- Job: hold three planet gears of a robot joint's last stage and clamp the output bearing from behind.
- Datum: rear side of the bearing's inner ring (bore 30, land to Ø35). Plus is toward the output.
- Output flange: rear face at +1.5, shoulder on the ring's far side at +5, three M3 threads on Ø24, midway between the planets.
- Planets: tips Ø15.24, radius 10.8, every 120°. Each with its washers and play needs 8.5 of length.
- Their Ø5 pins have Ø4.02 seats at the front and run on into the flange.
- A Ø32 plate supports the pins' rear ends, its front face at −9.3.
- A sun gear with Ø8.76 tips ends just behind the front wall; its Ø5.8 neck passes through.
- Fixed ring teeth surround everything at Ø35.
- Loads: 34 N m reversing, 1.05 kN per pin; 1.3 kN outward pull. Greased, 83 rpm.
- Yearly need: 3,000.

The planets' 8.5 mm stack starts at the rear plate and ends at −0.8. What remains up to the bearing becomes a lip 0.8 thick and Ø34, which clears the ring teeth by 0.5 all round. A 1.3 kN pull acts about 1 mm out from its root and bends it with 1,300 × 1 / (π × 30 × 0.8² / 6) = 130 MPa, on top of the screws' clamping, so the lip needs backing.

I turn a cup from 7075 and mill three Ø17 rooms, which clear the planet tips by 0.9. Three posts are left between them. They run out to Ø32, back the lip and carry the M3 screws through Ø3.2 holes with at least 1.2 of wall.

The front wall is 2.2 thick. If one pin's whole 1,050 N fell on the 2 mm of full bore in its Ø4 hole, the pressure would be 131 MPa. The three pin holes are reamed in one set-up, so the planets share the load.

The Ø29.98 seat ends at +1.4, 0.1 short of the flange, so the screws clamp the bearing ring.

CAD program (FreeCAD, mm):

```python
"""Output carrier.

z = 0 is its rear face, 9.3 behind the brief's datum, and +z points to the output.
A name that ends in _Z is a station from the actuator's rear face; the datum is MAIN_Z.
"""

import math
import FreeCAD as App
import Part
from FreeCAD import Vector

CLOCK = 20  # angle of the first planet's pin
LEAD, BREAK = 0.3, 0.2  # lead-in chamfer and broken edge
SLIP = 0.02
CLAMP_GAP = 0.1  # carrier and flange stand so far apart, and the screws squeeze the bearing's inner ring between them
M2, M3 = 2, 3
CLEARANCE = {M2: 2.4, M3: 3.2}
MODULE = 0.6
SUN_TEETH = 12
PLANET_TEETH = 24
PLANETS = 3
ORBIT = MODULE * (SUN_TEETH + PLANET_TEETH) / 2
FIRST_FACE, SECOND_FACE, FIRST_PLAY, SECOND_PLAY = 4, 8, 0.2, 0.1  # the planets' width and end play
WASHER_T = 0.2
PIN_END_D = 4
FIRST_Z = 33.4
FIRST_CARRIER_T = 2
BACK_PLATE_D = 32
BACK_PLATE_T = 2
CARRIER_GAP = 0.2
CARRIER_D, CARRIER_BORE, POST_BORE, PLANET_ROOM_D, CARRIER_PCD = 34, 11, 18.4, 17, 24
FLANGE_Z = 52.8
FIRST_GAP = FIRST_FACE + WASHER_T + FIRST_PLAY
SECOND_GAP = SECOND_FACE + 2 * WASHER_T + SECOND_PLAY
FIRST_CARRIER_Z = FIRST_Z + FIRST_GAP
BACK_PLATE_Z = FIRST_CARRIER_Z + FIRST_CARRIER_T + CARRIER_GAP
SECOND_Z = BACK_PLATE_Z + BACK_PLATE_T
MAIN_BEARING = (30, 41, 5)
MAIN_Z = 51.3


def polar(d, angle):
    return d / 2 * math.cos(math.radians(angle)), d / 2 * math.sin(math.radians(angle))


def circle_of(d, count, start):
    return [polar(d, start + 360 / count * k) for k in range(count)]


SECOND_PINS = circle_of(2 * ORBIT, PLANETS, CLOCK)
CARRIER_HOLES = circle_of(CARRIER_PCD, PLANETS, CLOCK + 60)


def contour(origin, *corners):
    """A closed half section as (radius, z), from corners (diameter, station[, chamfer]); z = 0 lies at the station origin."""
    points, out = [Vector(c[0] / 2, c[1] - origin, 0) for c in corners], []
    for k, corner in enumerate(corners):
        here, neighbours = points[k], (points[k - 1], points[(k + 1) % len(points)])
        out += [here + (n - here).normalize() * corner[2] for n in neighbours] if len(corner) > 2 else [here]
    return [(round(p.x, 4), round(p.y, 4)) for p in out]


def half_section(points):
    corners = [Vector(r, 0, z) for r, z in points]
    return Part.Face(Part.makePolygon(corners + corners[:1]))


def holes(places, d, start, depth, lead=0):
    """Round holes that run from z = start, toward +z if depth is positive; lead chamfers their mouths."""
    direction = Vector(0, 0, 1 if depth > 0 else -1)
    cutters = []
    for x, y in places:
        mouth = Vector(x, y, start)
        cutters.append(Part.makeCylinder(d / 2, abs(depth), mouth, direction))
        if lead:
            cutters.append(Part.makeCone(d / 2 + lead, d / 2, lead, mouth, direction))
    return cutters


MAIN_SEAT_D = MAIN_BEARING[0] - SLIP
CHEEK_Z, CARRIER_END_Z = SECOND_Z + SECOND_GAP, FLANGE_Z - CLAMP_GAP
OUTPUT_CARRIER = contour(SECOND_Z, (BACK_PLATE_D, SECOND_Z, BREAK), (BACK_PLATE_D, CHEEK_Z), (CARRIER_D, CHEEK_Z), (CARRIER_D, MAIN_Z), (MAIN_SEAT_D, MAIN_Z),
                         (MAIN_SEAT_D, CARRIER_END_Z, LEAD), (CARRIER_BORE, CARRIER_END_Z, BREAK), (CARRIER_BORE, CHEEK_Z), (POST_BORE, CHEEK_Z), (POST_BORE, SECOND_Z, BREAK))

carrier = half_section(OUTPUT_CARRIER).revolve(Vector(0, 0, 0), Vector(0, 0, 1), 360)
carrier = carrier.cut(holes(SECOND_PINS, PLANET_ROOM_D, 0, SECOND_GAP)).removeSplitter()  # three posts are left, which back the lip that clamps the main bearing
carrier = carrier.cut(holes(SECOND_PINS, PIN_END_D, SECOND_GAP, CARRIER_END_Z - CHEEK_Z, BREAK))
carrier = carrier.cut(holes(CARRIER_HOLES, CLEARANCE[M3], 0, CARRIER_END_Z - SECOND_Z))

result = carrier.removeSplitter()
Part.show(result)
```
